This part closes the upper valve of a pipette controller for good and leads its air on to the suction bulb. Heights are from the valve unit's middle: the ABS barrel has a 10.5 mm bore and ends at 23 in a flat flange 16.7 mm across; inside, a 2 mm rubber seat reaches up to 20 and wants 20% squeeze near a 9.1 mm circle, and above it a poppet head, 7.8 mm over its corners, lifts 4.7 mm against a 6 mm spring that stands on it at 21.9 and must be held at 12 mm length. The bulb's plug slides over from above with a 12.7 mm bore from 25.5 to 31.7 and 10.9 mm beyond, and must seal there yet pull off by hand; suction is up to 10 kPa, for 50,000 units yearly.

One moulding clamps the seat, guides the poppet, holds the spring and carries the plug's seal. It is ABS like the barrel, so it can be welded on ultrasonically without a gasket.

A 10.3 mm sleeve enters the barrel and ends in a narrow ridge at 19.6, which squeezes the seat by 0.4 mm. A flange gives the welding horn its face. The weld's pointed ridge melts by 0.3 mm into a trap until flat lands stop the cap, so the lands set the squeeze.

The 8.2 mm bore guides the head's corners. Four ribs at the top hold the spring's end at 33.9, and air passes between them to a 4.6 mm outlet.

Outside, a groove 2 mm wide and 1.2 mm deep to the plug's bore takes a bought O-ring of 1.5 mm cord, squeezed by about 20%. Two splits in the mould form it. Beyond the groove the tube is 10.3 mm across and clears the plug's narrower bore.

The part in CadQuery (millimetres):

```python
"""Suction cap. Its thimble carries the O-ring for the bulb's plug in a groove.

The solid's Z = 0 is the crest of the sleeve's ridge, CAP_Z = 19.6 above the valve unit's middle; Z points up, to the bulb.
SEAT_Z, BODY_TOP, GROOVE_Z and the other heights named below are from that middle, until CAP_Z is taken off.
"""

import cadquery as cq

DRAFT = 0.01
PLAY, RUN, ROOT_R = 0.1, 0.15, 0.4  # RUN: a side, where moulded pieces slide or nest
VALVE_WALL = 1.6
HEAD_T = 2
BEAD_SINK = 0.1
SEAT_Z = 18
SEAT_T = 2
SEAT_SQUEEZE = 0.4
CLAMP_D, RIDGE_H, RIDGE_W = 9.1, 0.5, 0.9  # a narrow ridge clamps each seat, so that its rubber has room to move
BARREL_BORE = 10.5
SPRING_D = 6
SPRING_L = 12
BODY_TOP, LID_T, LEDGE, SPRING_RIB_H = 23, 1.5, 1.5, 1.5
SLEEVE_BORE = 8.2
CAP_HOLE = 4.6
THIMBLE_D = 10.3
GROOVE_Z = 27.5
GROOVE_DEPTH = 1.2
GROOVE_W = 2
GROOVE_WALL = 1.2
DIRECTOR_W, DIRECTOR_MELT, TRAP_W, TRAP_DEPTH = 0.7, 0.3, 1.2, 0.25  # ultrasonic welds of the caps
HEAD_Z = SEAT_Z + SEAT_T - BEAD_SINK
CAP_Z = SEAT_Z + SEAT_T - SEAT_SQUEEZE
SPRING_Z = HEAD_Z + HEAD_T
BODY_FOOT = SPRING_Z + SPRING_L + SPRING_RIB_H
BARREL_R = BARREL_BORE / 2 + VALVE_WALL
LEAD_IN = 0.8


def turned(*outline):
    """The solid of revolution about Z of an outline of (r, z), or (r, z, radius) at a rounded corner."""
    points = [corner[:2] for corner in outline]
    section = cq.Sketch().polygon(points + points[:1])
    for r, z, radius in (corner for corner in outline if len(corner) == 3):
        section = section.reset().vertices(cq.selectors.NearestToPointSelector((r, z, 0))).fillet(radius)
    return cq.Workplane("XZ").placeSketch(section.reset()).revolve(360, (0, 0, 0), (0, 1, 0))


def ridge(d, z, way):
    """The outline of a narrow ring with its crest at z, standing up (1) or hanging down (-1), from the inside outward."""
    root = z - way * RIDGE_H
    return ((d - RIDGE_W) / 2, root), (d / 2 - RIDGE_W / 6, z), (d / 2 + RIDGE_W / 6, z), ((d + RIDGE_W) / 2, root)


def cap(weld, *outside):
    """A valve cap from the ridge on its sleeve, which clamps the seat, to its weld flange and on round its outside"""
    ceiling, sleeve, hole, bore = BODY_FOOT - CAP_Z, BARREL_BORE / 2 - PLAY, CAP_HOLE / 2, SLEEVE_BORE / 2
    seat, spring, trap = ceiling - SPRING_RIB_H, SPRING_D / 2 + RUN, weld + TRAP_DEPTH
    flange = cq.Workplane("XY", origin=(0, 0, weld)).circle(BARREL_R + LEDGE).circle(CLAMP_D / 2).extrude(LID_T)
    part = flange.union(turned(
        *ridge(CLAMP_D, 0, -1), (sleeve, LEAD_IN), (sleeve + DRAFT * weld, weld), *outside,
        (hole, ceiling + LID_T), (hole, ceiling), (bore - DRAFT * ceiling, ceiling, ROOT_R)))

    # the energy director as moulded: its tip, drawn into the body, melts into the trap until the lands on both sides stop the cap
    part = part.cut(
        cq.Workplane("XY", origin=(0, 0, weld))
        .circle(BARREL_R + TRAP_W / 2).circle(BARREL_R - TRAP_W / 2).extrude(TRAP_DEPTH))
    part = part.union(turned(
        (BARREL_R - PLAY / 2, weld - DIRECTOR_MELT), (BARREL_R + PLAY / 2, weld - DIRECTOR_MELT),
        (BARREL_R + DIRECTOR_W / 2, trap), (BARREL_R - DIRECTOR_W / 2, trap)))

    # four ribs seat the spring, and the air passes between them
    rib = (
        cq.Workplane("XZ")
        .polyline([(hole + PLAY, ceiling), (hole + PLAY, seat), (spring, seat), (spring + 0.3, seat - SPRING_RIB_H),
                   (bore + 0.3, seat - SPRING_RIB_H), (bore + 0.3, ceiling)])
        .close()
        .extrude(0.5, both=True)
    )
    for k in range(4):
        part = part.union(rib.rotate((0, 0, 0), (0, 0, 1), 45 + 90 * k))
    return part


weld, low, top = BODY_TOP - CAP_Z, GROOVE_Z - CAP_Z, BODY_FOOT - CAP_Z + LID_T
thimble, land, high = THIMBLE_D / 2, THIMBLE_D / 2 + GROOVE_DEPTH - 2 * PLAY, low + GROOVE_W

result = cap(
    weld, (BARREL_R, weld + LID_T), (land + PLAY / 2, weld + LID_T, 0.2), (land, low), (thimble, low, 0.2), (thimble, high, 0.2),
    (land, high), (land, high + GROOVE_WALL, ROOT_R), (thimble, high + GROOVE_WALL, 0.2), (thimble - DRAFT * (top - high), top, LEAD_IN))
```
